Behind the blades of a fan wheel, one disc has to carry them and take their torque from the hub, at 2,800 rpm in linty indoor air. With the front face of the hub's flange as datum, the flange is 84 mm across and 5 mm thick, a 42 mm boss stands in front of it, and the blades end 5 mm behind the datum. Each of 36 blades, 10° apart, has two tongues of 3 x 0.8 mm to pass through the disc, centred at radii of 80.7 and 90.2 mm, the outer one 2.8° clockwise of the inner, with their long sides 14.6° anticlockwise and 62.6° clockwise of the radius, seen from the front; each blade puts 25 N outward on the disc, the motor's torque peaks at 2.2 N m, and the wheel must pass a 190 mm opening. Volume is 10,000 a year.

The blades end behind the hub's front face, so the disc has to step back. I press it as a dish, 6 mm deep, from 1 mm galvanised DX51D sheet. The hub's flange nests in the hollow, and the sloped wall stiffens a disc that would be limp if flat. Zinc saves painting.

Six 5.2 mm holes on a 64 mm circle take 5 mm rivets. At 2.2 N m each carries 11 N, so they are there for a square, tight seat more than for strength. The centre hole is 42.2 mm and centres the disc on the boss.

Slots of 3.2 x 1 mm give the tongues 0.2 mm of play. The rim is 186 mm across: it leaves 1.6 mm of metal outside the outer slots and passes the opening with 2 mm all round. Centre hole, rivet holes and slots are pierced in one stroke after dishing, so that the blades run true to the shaft.

The model, in FreeCAD:

```python
"""Backplate. z = 0 is the dish's front face, 1 mm in front of the datum (the front face of the hub's flange); +z points to the front."""

import math

import FreeCAD as App
import Part
from FreeCAD import Vector

WHEEL_D, WHEEL_T = 186, 1
DISH_D, DISH_FOOT_D, DISH_H, DISH_R = 119, 124, 6, 3
BLADES = 36
BLADE_T = 0.8
BLADE_ROOT = 78.5  # radius of the inner edges
BLADE_LEG, BLADE_R, BLADE_ENTRY, BLADE_BEND = 4.5, 5, 15, 80  # forward-curved section
TAB_W = 3
SLOT_L, SLOT_W = TAB_W + 0.2, BLADE_T + 0.2
RIVETS, RIVET_CIRCLE, RIVET_HOLE = 6, 64, 5.2
BOSS_D = 42
PLATE_BORE = BOSS_D + 0.2


def pos(x, y=0):
    return App.Placement(Vector(x, y, 0), App.Rotation())


def rot(angle):
    return App.Placement(Vector(0, 0, 0), App.Rotation(Vector(0, 0, 1), angle))


def blade_legs():
    """The middles of a blade's two flat legs, x along the blade and y toward its back."""
    centre = pos(BLADE_LEG, -BLADE_R - BLADE_T / 2)
    return [pos(BLADE_LEG / 2), centre * rot(-BLADE_BEND) * pos(BLADE_LEG / 2, BLADE_R + BLADE_T / 2)]


def blade_places():
    return [rot(360 * k / BLADES) * pos(BLADE_ROOT) * rot(BLADE_ENTRY) for k in range(BLADES)]


def slot_places():
    return [place * leg for place in blade_places() for leg in blade_legs()]


def backplate_form(inner=PLATE_BORE / 2, outer=WHEEL_D / 2):
    """A round pressing with two bends of inside radius DISH_R."""
    r_in, r_out = DISH_R, DISH_R + WHEEL_T
    bend = math.atan2(DISH_H, (DISH_FOOT_D - DISH_D) / 2)
    setback = (DISH_R + WHEEL_T / 2) * math.tan(bend / 2)

    def top(r, angle):
        """A point on the upper bend, angle from its flat."""
        return Vector(DISH_D / 2 - setback + r * math.sin(angle), 0, -r_out + r * math.cos(angle))

    def foot(r, angle):
        """A point on the lower bend, angle from its flat."""
        return Vector(DISH_FOOT_D / 2 + setback - r * math.sin(angle), 0, -DISH_H + r_in - r * math.cos(angle))

    inner_top, inner_bottom = Vector(inner, 0, 0), Vector(inner, 0, -WHEEL_T)
    outer_top, outer_bottom = Vector(outer, 0, -DISH_H), Vector(outer, 0, -DISH_H - WHEEL_T)
    curves = [
        Part.LineSegment(inner_top, top(r_out, 0)),
        Part.Arc(top(r_out, 0), top(r_out, bend / 2), top(r_out, bend)),
        Part.LineSegment(top(r_out, bend), foot(r_in, bend)),
        Part.Arc(foot(r_in, bend), foot(r_in, bend / 2), foot(r_in, 0)),
        Part.LineSegment(foot(r_in, 0), outer_top),
        Part.LineSegment(outer_top, outer_bottom),
        Part.LineSegment(outer_bottom, foot(r_out, 0)),
        Part.Arc(foot(r_out, 0), foot(r_out, bend / 2), foot(r_out, bend)),
        Part.LineSegment(foot(r_out, bend), top(r_in, bend)),
        Part.Arc(top(r_in, bend), top(r_in, bend / 2), top(r_in, 0)),
        Part.LineSegment(top(r_in, 0), inner_bottom),
        Part.LineSegment(inner_bottom, inner_top),
    ]
    profile = Part.Face(Part.Wire([curve.toShape() for curve in curves]))
    return profile.revolve(Vector(0, 0, 0), Vector(0, 0, 1), 360)


rivet_holes = []
for k in range(RIVETS):
    angle = 2 * math.pi * k / RIVETS
    base = Vector(RIVET_CIRCLE / 2 * math.cos(angle), RIVET_CIRCLE / 2 * math.sin(angle), -DISH_H - WHEEL_T)
    rivet_holes.append(Part.makeCylinder(RIVET_HOLE / 2, DISH_H + WHEEL_T, base))

slots = []
for place in slot_places():
    slot = Part.makeBox(SLOT_L, SLOT_W, DISH_H + WHEEL_T, Vector(-SLOT_L / 2, -SLOT_W / 2, -DISH_H - WHEEL_T))
    slot.Placement = place
    slots.append(slot)

plate = backplate_form().cut(rivet_holes + slots)

result = plate
Part.show(result)
```
